Each end of a small belt-drive shaft in a robot arm has a pulley hub that is clamped by an M4 screw in the shaft's end. This washer passes the screw's force to the hub. The aluminium hub has a 10 mm bore with a keyway reaching 6.4 mm from the axis, and its end stands 0.5 mm beyond the shaft's. The screw has a 7 mm head, 4 mm high, and pulls with 5.5 kN. The hub's end face is at least 20 mm across, and at the lower end 11 mm are free for washer and head together. The shaft reverses constantly in dry air. With two in every robot, 2,000 are used a year.

A standard M4 washer would be 9 mm across and fall into the 10 mm bore. This one is 16 mm, so it rests on a 3 mm wide ring of the hub. That ring has about 118 mm² after the keyway, and 5.5 kN on it makes 47 MPa, which the aluminium bears.

Between the screw's head and the hub the washer is bent like a dish. Its stress falls with the square of the thickness, so I make it 4 mm; 2 mm would see four times as much. With the head it takes 8 of the 11 mm. I will check that it stays flat after the first tightening.

It is turned from C45 bar, faced on its seat so that the clamping is even, drilled 4.5 mm and blackened. A 0.5 mm chamfer breaks the outer edge on the screw's side.

The part in CadQuery (millimetres):

```python
"""Idler washer."""

import cadquery as cq

CLEAR = {3: 3.4, 4: 4.5, 5: 5.5, 6: 6.6, 8: 9}
LEAD_IN = 0.5
IDLER_END = dict(end_thread=4, tapped=11, washer=(16, 4))  # at 4 N m each end screw clamps its hub with 5.5 kN: friction at the hub's inner end, against the bearing, alone holds 5.7 N m, against 4.05 at the peak
motor = IDLER_END

diameter, thick = motor["washer"]
washer = (
    cq.Workplane("XY")
    .circle(diameter / 2)
    .extrude(thick)
    .faces(">Z")
    .edges()
    .chamfer(LEAD_IN)
    .faces(">Z")
    .workplane()
    .hole(CLEAR[motor["end_thread"]])
)

result = washer
```
